Inside a test bench's cabinet, a computer has to sit above a motor controller. Measure from the floor sheet's top face and the controller's centre. The controller is 400 mm wide, 396 mm deep at its base and 160 mm high, and needs air above it. The floor has M4 threads 90 mm ahead of and behind the centre, 242 mm to each side. The computer (2.6 kg, base 276 mm wide and 180 mm deep) goes centrally on top, with its underside 230 mm up; its M4 screws are at ±60 mm front to back and ±130 mm across. A breaker's bracket, 0.7 kg with its breaker, stands on the same level. Its foot covers 65 to 110 mm ahead and 148 to 220 mm to the right, with M4 screws 80 mm ahead, at 162 and 206 mm right. Everything is screwed on from above. Twenty a year.

This is a bridge over the controller, so I fold one strip of 1.5 mm galvanised sheet into a hat: two feet, two legs and a deck. Laser and brake need no special tool, and the zinc saves coating.

The legs are 457 mm apart inside, 28 mm clear of the controller on each side. The deck's underside is 228.5 mm up, which leaves 68 mm of air. The feet turn outward, so a driver reaches their 5 mm holes from above. The deck is 220 mm deep and ends level with the bracket's front.

Six 5.4 mm holes in the deck take self-clinching M4 nuts, because nobody can hold a nut over the controller.

The deck has no folded edges. Taken as hinged at the legs, it sags about 2.5 mm under the computer's 26 N at its screws. With that much air below, the sag does no harm.

The model, in FreeCAD:

```python
"""Shelf. The floor sheet's top face is at z = 131.5, the controller's centre at x = 400, y = 0; x runs to the back, y to the left."""

import math

import FreeCAD as App
import Part
from FreeCAD import Vector

BOTTOM = 90
SKIN = 1.5
TUBE = 40
FLOOR_Z = BOTTOM + TUBE
BREAKER_Y = -184
SHELF_DEEP = 220
SHELF_X = 400
SHELF_Y = 230
SHELF_H = 230
COMPUTER = (180, 240, 70)


def corners(width, height, centre):
    return [(centre[0] + a * width / 2, centre[1] + b * height / 2) for a in (-1, 1) for b in (-1, 1)]


def outline(points):
    """A polygon; a point's third number rounds that corner."""
    spots = [Vector(0, p[0], p[1]) for p in points]
    bends = []
    for k, p in enumerate(spots):
        r = points[k][2]
        if not r:
            bends.append((p, p, p))
            continue
        a = (spots[k - 1] - p).normalize()
        b = (spots[(k + 1) % len(spots)] - p).normalize()
        half = a.getAngle(b) / 2
        reach = r / math.tan(half)
        middle = p + (a + b).normalize() * (r / math.sin(half) - r)
        bends.append((p + a * reach, middle, p + b * reach))
    edges = []
    for k, (start, middle, end) in enumerate(bends):
        if points[k][2]:
            edges.append(Part.Arc(start, middle, end).toShape())
        edges.append(Part.LineSegment(end, bends[(k + 1) % len(bends)][0]).toShape())
    return Part.Face(Part.Wire(edges))


def bent(points, t=SKIN, radius=None):
    """Section of bent sheet along points on its outer face; the metal lies left of their way."""
    radius = radius or t
    ways = [(Vector(0, *b) - Vector(0, *a)).normalize() for a, b in zip(points, points[1:])]
    outer, inner = [], []
    for k, p in enumerate(points):
        a, b = ways[max(k - 1, 0)], ways[min(k, len(ways) - 1)]
        left = Vector(0, -a.z - b.z, a.y + b.y) * (t / (1 + a.dot(b)))
        turn = a.cross(b).x
        radii = (0, 0) if abs(turn) < 1e-6 else (radius + t, radius) if turn > 0 else (radius, radius + t)
        outer.append((*p, radii[0]))
        inner.append((p[0] + left.y, p[1] + left.z, radii[1]))
    return outline(outer + inner[::-1])


def holes(d, centres, start, end):
    return [Part.makeCylinder(d / 2, end - start + 2, Vector(x, y, start - 1)) for x, y in centres]


SHELF_SCREWS = corners(180, 2 * SHELF_Y + 24, (SHELF_X, 0))
COMPUTER_SCREWS = corners(COMPUTER[0] - 60, COMPUTER[1] + 20, (SHELF_X, 0))
FLOOR_TOP = FLOOR_Z + SKIN
SHELF_TOP, SHELF_FRONT = FLOOR_TOP + SHELF_H, SHELF_X - SHELF_DEEP / 2
BREAKER_FEET = [(SHELF_FRONT + 30, BREAKER_Y + way * 22) for way in (-1, 1)]
CLINCH_HOLE = 5.4  # for a self-clinching nut M4

foot = FLOOR_TOP + SKIN
section = bent([(SHELF_Y + 24, foot), (SHELF_Y, foot), (SHELF_Y, SHELF_TOP), (-SHELF_Y, SHELF_TOP), (-SHELF_Y, foot), (-SHELF_Y - 24, foot)])
section.translate(Vector(SHELF_FRONT, 0, 0))
shelf = section.extrude(Vector(SHELF_DEEP, 0, 0))
shelf = shelf.cut(holes(5, SHELF_SCREWS, FLOOR_TOP, foot))
shelf = shelf.cut(holes(CLINCH_HOLE, COMPUTER_SCREWS + BREAKER_FEET, SHELF_TOP - SKIN, SHELF_TOP))

result = shelf
Part.show(result)
```
